Design the straight piece of a small robot's forearm, between a curved elbow piece and the first wrist housing. The datum is the elbow axis; distances run along the forearm.

- Elbow piece: Ø40 socket with its mouth at 31.2 mm and floor at 25.
- Wrist housing: Ø40 socket with its mouth at 76.8 and floor at 83.
- Eight countersunk M2 screws enter radially through each socket, at 28.1 and 79.9, the first at 22.5° and then every 45°. Their tips reach to 17.1 mm from the axis.
- Both neighbours are about Ø45 outside.
- Eight loose wires and their plug are drawn through during assembly and repair.
- Bending reaches 8 N m.
- It is handled, and splashed now and then.
- 200 pieces a year are needed.

Both ends plug into equal sockets, so the sleeve is symmetrical and can't be fitted the wrong way round. It is turned from thick 6061-T6 tube, drilled and tapped in a jig, then anodised.

Each spigot is Ø39.98 and 6 mm long, 0.2 mm short of the socket's floor, so that the shoulders 45.6 mm apart set the length. The bore is Ø34 from end to end. That leaves 3 mm of wall for the M2 threads and keeps the screw tips 0.1 mm outside the bore.

Eight holes take about 14% of the spigot's section. At 8 N m it still sees only 8,000 × 20 / 51,700 = 3 MPa.

The 5.5 mm wall in the middle is more than strength needs. Relieving it would save about 35 g, but would put two steps in the way of the plug. I keep the straight bore. Two Ø46 collars, 3.6 mm wide, stand near the ends, with 0.2 mm edge breaks.

The part in build123d (millimetres):

```python
"""Forearm sleeve."""

from collections import namedtuple
from build123d import *

FOREARM = 108
WRIST_STEP = 77.2
EDGE = 0.3  # lead-in and edge break
FINE_EDGE = 0.2  # edge break at the outside's seams and low steps
SLIP = 0.02  # play of a located fit, off the shaft
RING_SCREWS = 8
RING_START = 180 / RING_SCREWS
STUB_UNDER = 0.4  # the stub is this much thinner than the barrel
TRIM_CORD, TRIM_GROOVE, TRIM_LAND = 1.5, 1.8, 0.5  # the ring round the stub's root, its groove, and from there to the socket's floor
CAP_H = 8
ROLLER_W = 8
NUT_LIP = 1.6
HUB_NUT_T = 2
CAM_HUB_L = 5
CARRIER_T = 3.2
CARRIER_FLOOR = 1.8
END_WINDING = 2.2
BEARING_W = 4
BRAKE_PILOT = 1.5
BRAKE_PLATE = 1
BRAKE_DISC = 1.2
AIR_GAP = 0.1
CHAMBER = 40  # the room for encoders and board
BOARD_T = 1.6
POST_H = 5


class Size:
    """One size of joint. Its z runs along the axis toward the cap, its x along the stub, from where the two cross."""

    def __init__(self, **sizes):
        self.__dict__.update(sizes)
        self.r = self.d / 2
        self.stub_r = self.r - STUB_UNDER / 2
        self.bore = self.d - 5  # gear bore and stub socket
        self.thread = self.d - 3
        self.seal_bore = self.d - 2.3  # squeezes the cap's greased O-ring by 0.15
        self.rear = self.back - CAP_H
        self.floor = self.stub - self.socket_depth
        self.trim_bore, self.trim_x = self.d - 2 * TRIM_CORD, self.floor - TRIM_LAND - TRIM_GROOVE
        self.seam = self.stub - self.step  # where the next link begins
        self.hub_face = self.seam - self.socket_depth
        self.hub_ring = self.ring - self.step
        self.roller_z = self.seam + 2
        self.nut_face = self.roller_z - NUT_LIP
        self.nut_od, self.nut_root = self.d - 1, self.thread - 1.1
        self.seal_id, self.seal_od = self.roller_id + 3, self.roller_id + 10
        self.clamp_z = self.roller_z + ROLLER_W
        self.hub_nut_flats, self.hub_nut_od = 1.2 * self.roller_id, self.roller_id + 7
        self.cup_z = self.clamp_z + HUB_NUT_T
        self.washer_z = self.cup_z + self.boss_t
        self.dowel_z = self.washer_z - 0.1 - self.boss_dowel[1]
        self.spline_z = self.cup_z + self.cup_depth
        self.carrier_z = self.spline_z + self.spline_w
        self.front_bearing = self.carrier_z + CARRIER_FLOOR
        self.stack_z = self.carrier_z + CARRIER_T + 3
        self.stack_end = self.stack_z + self.stack
        self.shaft_tip = self.spline_z - CAM_HUB_L
        self.brake_z = self.stack_end + END_WINDING + 0.5
        self.armature_z = self.brake_z + BRAKE_PLATE + BRAKE_DISC + AIR_GAP
        self.flats_z, self.collar_end = self.brake_z - 0.4, self.armature_z + 0.5
        self.bulkhead = self.brake_z + self.brake_l
        self.slot_floor = self.stack_end - 1.5 if self.motor < CHAMBER else self.bulkhead - BRAKE_PILOT - 0.5
        self.rear_bearing = self.bulkhead + 0.3
        self.deck = self.rear_bearing + 5.5  # rear face of the bulkhead
        self.shaft_thread, self.shaft_end = self.rear_bearing + BEARING_W - EDGE, self.deck + 1.6
        self.tube_z, self.tube_end = self.roller_z + 1, self.shaft_end + 3.2
        self.board_z = self.deck + 6.3
        self.bridge_z = self.board_z + BOARD_T + POST_H
        self.channel = (self.stack_end + 8.5, self.deck - 2.5)
        self.hollow, self.hollow_floor = self.bore - 14, self.r - 0.5


SMALL = Size(name="Small", d=45, front=-43, back=35.3, stub=31.2, ring=28.1, socket_depth=6.2, step=WRIST_STEP, vent=1.5, screw=2, screw_l=5,
             roller_id=20, roller_od=36, nose=38.6, cup_room=30.4,
             gear_pd=28, cup_depth=12, spline_w=5, spline_pcd=35, spline_screw=2.5,
             boss=19, boss_t=2.4, boss_bore=9, boss_pcd=14, boss_screw=2.5, boss_screw_l=8, boss_dowel=(2, 6),
             motor=38, stack=6, air_gap_d=24, slots=12, poles=14, brake_l=7.3)
COLLAR_D, COLLAR_FROM, COLLAR_W = 46, 1.4, 3.6
SPIGOT_BORE = 34
Bow = namedtuple("Bow", "r z radius")  # a corner of an outline that is reached by an arc


def half_section(*corners):
    """The face that a round piece is revolved from. A corner is (r, z), (r, z, chamfer) or a Bow."""
    points = []
    for before, corner, after in zip((corners[-1], *corners), corners, (*corners[1:], corners[0])):
        if len(corner) == 2 or isinstance(corner, Bow):
            points.append(corner)
        else:
            at = Vector(corner[:2])
            points += [tuple(at + (Vector(other[:2]) - at).normalized() * corner[2])[:2] for other in (before, after)]
    with BuildSketch(Plane.XZ) as section:
        with BuildLine():
            for a, b in zip(points, points[1:] + points[:1]):
                if isinstance(b, Bow):
                    RadiusArc(a[:2], b[:2], b.radius)
                else:
                    Line(a[:2], b[:2])
        make_face()
    return section.sketch


def screw_ring(r, z):
    """Eight places round the z axis, each with its own z pointing outward."""
    return [Rot(0, 0, RING_START + k * 360 / RING_SCREWS) * Pos(r, 0, z) * Rot(0, 90, 0) for k in range(RING_SCREWS)]


def collared_end(face, way):
    """Corners of a 45 tube's end, from the barrel over the collar and spigot to the bore; way is +1 for the upper end."""
    spigot, tip = (SMALL.bore - SLIP) / 2, face + way * (SMALL.socket_depth - 0.2)
    near, far = face - way * COLLAR_FROM, face - way * (COLLAR_FROM + COLLAR_W)
    return [(SMALL.r, far), (COLLAR_D / 2, far, FINE_EDGE), (COLLAR_D / 2, near, FINE_EDGE), (SMALL.r, near), (SMALL.r, face, FINE_EDGE),
            (spigot, face), (spigot, tip, 0.5), (SPIGOT_BORE / 2, tip, 0.5)]


def forearm_sleeve_section():
    return half_section(*collared_end(SMALL.stub, -1)[::-1], *collared_end(FOREARM - SMALL.stub, 1))


with BuildPart() as sleeve:
    revolve(forearm_sleeve_section(), Axis.Z)
    with Locations(*screw_ring(SMALL.bore / 2, SMALL.ring), *screw_ring(SMALL.bore / 2, FOREARM - SMALL.ring)):
        Hole(SMALL.screw / 2, 4)

result = sleeve.part
```
